Design the body that joins a robot's last joint to its force sensor and houses a small circuit board. Take the shoulder of the joint's output as datum. Its spigot is 67.98 mm across and 8.1 mm long, with eight radial M3 threads 4.2 mm from the shoulder and, on the connector's side, a radial 3 mm dowel 2.8 mm from it; a cover ring runs round the joint at 74.6 mm. The sensor, 66 mm across, has its top face at 29.6 mm and six M3 threads on a 58 mm circle. The tool flange's rim, 77 mm across, starts at 32.9 mm and must not touch; a foam ring of 69 x 75 mm, 1.5 mm thick, seals between them. The board is 50 mm across with three M3 holes on a 41 mm circle, and an eight-pin M8 connector enters from the side at 19.6 mm. Peak torque is 28 N m, protection IP54, and 4,000 are made a year.

Sensor and joint share one axis, so I turn the housing from 6061 bar and mill only the connector's flat and the dowel's slot.

A 4 mm floor divides it. Below, a shallow 66.04 mm recess centres the sensor; above, a 66 mm bore holds the board and leaves a 5.5 mm wall. The sensor's six screws go down through the floor from inside, so no heads show. Three M3 threads in the same floor carry the board, and a 14 mm hole lets the sensor's leads through.

The ring at the top is bored 68 mm for the spigot, with countersunk radial holes so that the cover ring lies flat over the heads. The side is milled flat at 36.5 mm from the axis, which gives the connector a square seat and 3.5 mm of thread.

The lower rim ends 0.3 mm short of the tool flange, so load can't bypass the sensor. A rebate 0.7 mm deep holds the foam ring in place.

The part in build123d (millimetres):

```python
"""Tool housing. The shoulder of the joint's output lies at z = -48.4; the brief's distances run from there toward -z."""

import math
from collections import namedtuple
from build123d import *

EDGE = 0.3
SLIP = 0.04  # added to the sensor's recess and the dowel's slot
CLEARANCE = {2: 2.4, 3: 3.4, 4: 4.5, 6: 6.6, 8: 8.5}
SUNK_HEAD = {3: (5.6, 1.65), 4: (7.5, 2.2)}  # DIN 965: across, high
HEAD_SINK = 0.15
Coupling = namedtuple("Coupling", "name d spigot width screws screw_z thread length")
LARGE_COUPLING = Coupling("Large", d=116, spigot=106, width=10.6, screws=10, screw_z=5.3, thread=4, length=10)
SMALL_COUPLING = Coupling("Small", d=77, spigot=68, width=8.5, screws=8, screw_z=4.2, thread=3, length=8)
RUNNING_GAP = 0.4
CLOCK_D = 3
CLOCK_SLOT = 4.6
RING_STEP = 1.2
LARGE_SIZES = dict(
    name="Large", barrel="Large", coupling=LARGE_COUPLING, r=58, mouth=-63, port=63.8, blend=28, crotch=4.5,
    rim=35.5, crown=62, crown_tilt=11, crown_round=10, cap_wall=2.2, post_r=47.5, cap_turns=(45, 135, 225, 315), riser=12, blank=(3, 5.8, 61),
    far_posts=((40, 148), (40, 212)),  # the sloping cap leaves no room for risers on this side
    wall=4.4, seat=-22, bulkhead=4, sleeve=3, lug=8, window=(36, 46), tie_z=52, mouth_bore=111, cord=2,
    frame=25, gear_d=110, gear_pcd=102, gear_screws=12, thread=4, brim=3.3, race=20.7, gear_screw=30,
    spline_d=85, spline_pcd=77, spline_w=10, teeth_d=63.5, cam_bore=26, key=(4, 8, 2.5), web=6, output_screw=12, hub_r=22, pocket_r=46,
    stator_d=76, stator_bore=55, stack=20, stack_z=-11, winding=5, magnet_over=1, stator_rim=2, rotor_bore=40, lead_slot=11,
    seal=(30, 40, 7), front=(25, 37, 7), rear=(25, 37, 7), rear_z=13, axle_d=14, axle_bore=12, steady=(17, 23, 4),
    sink_z=16.5, sink_t=3, sink_pcd=83, odd_r=44, land_r=38, board_z=23.5, board_r=51.5, notch=(39, 16), plug_r=45,
    brake_d=20, washer_d=28, clip=(19, 1.2), ring_d=37, ring_poles=16, wave_t=0.6, preload=(30.6, 36.6, 0.7), arm_root=6.5,
    rear_t=2.5, pin_r=33, disc_r=25, reader_turn=180, plate_ties=((30, 64, 50), (28, 107, 0)),
    plugs=(("motor", 26), ("window power", -30), ("window bus", -17.5), ("wrist power", 78), ("axle power", 93), ("axle bus", 107), ("encoder", 195), ("brake", 243)),
    rated=120, peak=150)  # 1.65 N m x 101 x 0.73, less 1 N m for the glide ring
SMALL_SIZES = dict(
    name="Small", barrel="Small", coupling=SMALL_COUPLING, r=38.5, mouth=-48, port=42.8, blend=18, crotch=4,
    rim=23.5, crown=56, crown_tilt=0, crown_round=9, cap_wall=1.8, post_r=30.4, cap_turns=(60, 180, 300), riser=8, blank=(2, 4.2, 40.8), far_posts=(),
    wall=3.6, seat=-20, bulkhead=3, sleeve=2.4, lug=6.5, window=(22, 30), tie_z=30, mouth_bore=72, cord=1.5,
    frame=14, gear_d=70, gear_pcd=64, gear_screws=8, thread=3, brim=2.4, race=13.1, gear_screw=20,
    spline_d=50, spline_pcd=44, spline_w=7, teeth_d=35.5, cam_bore=16, key=(2, 6, 1.2), web=4.5, output_screw=10, hub_r=14.5, pocket_r=28.5,
    stator_d=50, stator_bore=35, stack=14, stack_z=-11.5, winding=4, magnet_over=2, stator_rim=1.6, rotor_bore=26, lead_slot=8,
    seal=(20, 28, 4), front=(15, 24, 5), rear=(17, 26, 5), rear_z=7, axle_d=10, axle_bore=8, steady=(12, 18, 4),
    sink_z=8.5, sink_t=2.5, sink_pcd=60, odd_r=28.5, land_r=23, board_z=15, board_r=34.3, notch=(26, 14), plug_r=28.5,
    brake_d=15, washer_d=21, clip=(14.3, 1), ring_d=28, ring_poles=12, wave_t=0.3, preload=(19, 23.6, 0.4), arm_root=4.5,
    rear_t=2, pin_r=21.5, disc_r=14, reader_turn=135, plate_ties=((18, 84, 0), (18, 207, 0)),
    plugs=(("motor", 34), ("window power", -43), ("window bus", -25), ("axle power", 84), ("axle bus", 207), ("encoder", 158), ("brake", 230)),
    rated=11, peak=28)  # what the gear bears
JointSize = namedtuple("JointSize", LARGE_SIZES)
SMALL = JointSize(**SMALL_SIZES)
WAVE_HEIGHT = 1.2
BRAKE_WAVE_HEIGHT = 2.5
BOARD_T = 1.6
RING_LIFT, RING_T = 2, 1.5  # motor encoder's ring
CARRIER_WEB = 1.2
CARRIER_RIM = 0.5
BRAKE_PLATE_T = 0.8
WASHER_T = 0.5
STAR_T = 1.5
LINING_T = 0.5
POST_H = 20
HUB_DROP = 5.7
TOOL_FLOOR, TOOL_SPLIT, TOOL_BORE, TOOL_PASSAGE = -74, -81, 66, 14
TOOL_REBATE = 0.7
TOOL_GASKET = (69, 75, 1.5)
FORCE_D = 66
FORCE_TOP = -78
FORCE_OUTER_PCD = 58
FORCE_SCREWS = 6
TOOL_BOARD_PCD = 41
SOCKET_Z, SOCKET_FLAT, SOCKET_PAD, SOCKET_THREAD = -68, 36.5, 16, 8
UP = (Align.CENTER, Align.CENTER, Align.MIN)
DOWN = (Align.CENTER, Align.CENTER, Align.MAX)
Arc = namedtuple("Arc", "r z radius")


def polar(radius, degrees):
    return radius * math.cos(math.radians(degrees)), radius * math.sin(math.radians(degrees))


def levels(j):
    """Heights in a joint that follow from its stack of parts."""
    z = {"shoulder": j.mouth - RUNNING_GAP, "spigot": j.mouth - j.coupling.width, "race": j.seat - j.brim - j.race}
    z["spline"] = z["race"] - 1 - j.spline_w
    z["o_ring"] = j.mouth + 1.75 * j.cord
    z["bearing"] = j.rear_z + j.rear[2]
    z["preload"] = z["spline"] - j.front[2] - WAVE_HEIGHT
    z["key"] = (z["spline"] + z["race"] + 1) / 2 + EDGE
    z["board"] = j.board_z + BOARD_T
    z["ring"] = z["board"] + RING_LIFT
    z["brake"] = z["ring"] + RING_T + CARRIER_RIM
    z["carrier"] = z["brake"] - CARRIER_WEB
    z["star"] = z["brake"] + BRAKE_PLATE_T + LINING_T
    z["spring"] = z["star"] + STAR_T + LINING_T + BRAKE_PLATE_T
    z["clip"] = z["spring"] + BRAKE_WAVE_HEIGHT + WASHER_T
    z["shaft_end"] = z["clip"] + j.clip[1] + 1.2
    z["plate"] = z["board"] + POST_H
    z["hub"] = z["plate"] - HUB_DROP
    return namedtuple("Levels", z)(**z)


def corners(section):
    """A half section's points, with each (radius, height, chamfer) opened into two."""
    out = []
    for before, here, after in zip(section[-1:] + section[:-1], section, section[1:] + section[:1]):
        if len(here) == 2 or isinstance(here, Arc):
            out.append(here)
            continue
        for other in (before, after):
            share = here[2] / math.dist(here[:2], other[:2])
            out.append((here[0] + (other[0] - here[0]) * share, here[1] + (other[1] - here[1]) * share))
    return out


def turned(section, mode=Mode.ADD, at=Location()):
    """Revolves a half section about the z axis of at."""
    points, frame = corners(section), Plane(at)
    with BuildSketch(Plane(frame.origin, x_dir=frame.x_dir, z_dir=-frame.y_dir)) as half:
        with BuildLine():
            for a, b in zip(points[-1:] + points[:-1], points):
                if isinstance(b, Arc):
                    RadiusArc(a[:2], b[:2], b.radius)
                else:
                    Line(a[:2], b)
        make_face()
    revolve(half.sketch, Axis(frame.origin, frame.z_dir), mode=mode)


def bolt_circle(pcd, count, z=0, start=0, flip=False):
    return [Pos(*polar(pcd / 2, start + 360 * k / count), z) * Rot(180 * flip, 0, 0) for k in range(count)]


def holes(places, d, depth):
    """Holes down the z axis of each place."""
    with Locations(*places):
        Cylinder(d / 2, depth, align=DOWN, mode=Mode.SUBTRACT)


def ring_radius(c):
    return c.d / 2 - RING_STEP


def radial(c, frame, radius):
    return [frame * Rot(0, 0, 360 * (k + 0.5) / c.screws) * Pos(radius, 0, c.screw_z) * Rot(0, 90, 0) for k in range(c.screws)]


def countersink(thread):
    return thread + 2 * (SUNK_HEAD[thread][1] + HEAD_SINK)


def ring_holes(c, frame):
    with Locations(*radial(c, frame, ring_radius(c))):
        Cylinder(CLEARANCE[c.thread] / 2, ring_radius(c) - c.spigot / 2 + 1, align=DOWN, mode=Mode.SUBTRACT)
        mouth = countersink(c.thread) / 2
        with Locations((0, 0, 0.1)):
            Cone(1, mouth + 0.1, mouth - 0.9, align=DOWN, mode=Mode.SUBTRACT)
    with Locations(frame * Pos(c.spigot / 2, 0, 0)):
        Box(c.d - c.spigot, CLOCK_D + SLIP, 2 * CLOCK_SLOT, mode=Mode.SUBTRACT)


def output_frame(j):
    return Pos(0, 0, levels(j).shoulder) * Rot(180, 0, 0)


SOCKET = Pos(SOCKET_FLAT, 0, SOCKET_Z) * Rot(0, 90, 0)


def tool_housing_section():
    c, top, pilot, gasket = SMALL_COUPLING, levels(SMALL).shoulder, (FORCE_D + SLIP) / 2, TOOL_GASKET[1] / 2 + 0.1
    return [(pilot, TOOL_SPLIT + TOOL_REBATE, EDGE), (gasket, TOOL_SPLIT + TOOL_REBATE), (gasket, TOOL_SPLIT), (c.d / 2, TOOL_SPLIT),
            (c.d / 2, top - c.width), (ring_radius(c), top - c.width), (ring_radius(c), top),
            (c.spigot / 2, top, EDGE), (c.spigot / 2, top - c.width), (TOOL_BORE / 2, top - c.width), (TOOL_BORE / 2, TOOL_FLOOR),
            (TOOL_PASSAGE / 2, TOOL_FLOOR), (TOOL_PASSAGE / 2, FORCE_TOP), (pilot, FORCE_TOP)]


with BuildPart() as housing:
    turned(tool_housing_section())
    with Locations(SOCKET):
        Box(SOCKET_PAD, SMALL.r, 4, align=UP, mode=Mode.SUBTRACT)
    holes([SOCKET], SOCKET_THREAD, 6)
    holes(bolt_circle(FORCE_OUTER_PCD, FORCE_SCREWS, TOOL_FLOOR, 30), CLEARANCE[3], TOOL_FLOOR - FORCE_TOP)
    holes(bolt_circle(TOOL_BOARD_PCD, 3, TOOL_FLOOR, 60), 3, TOOL_FLOOR - FORCE_TOP)
    ring_holes(SMALL_COUPLING, output_frame(SMALL))

result = housing.part
```
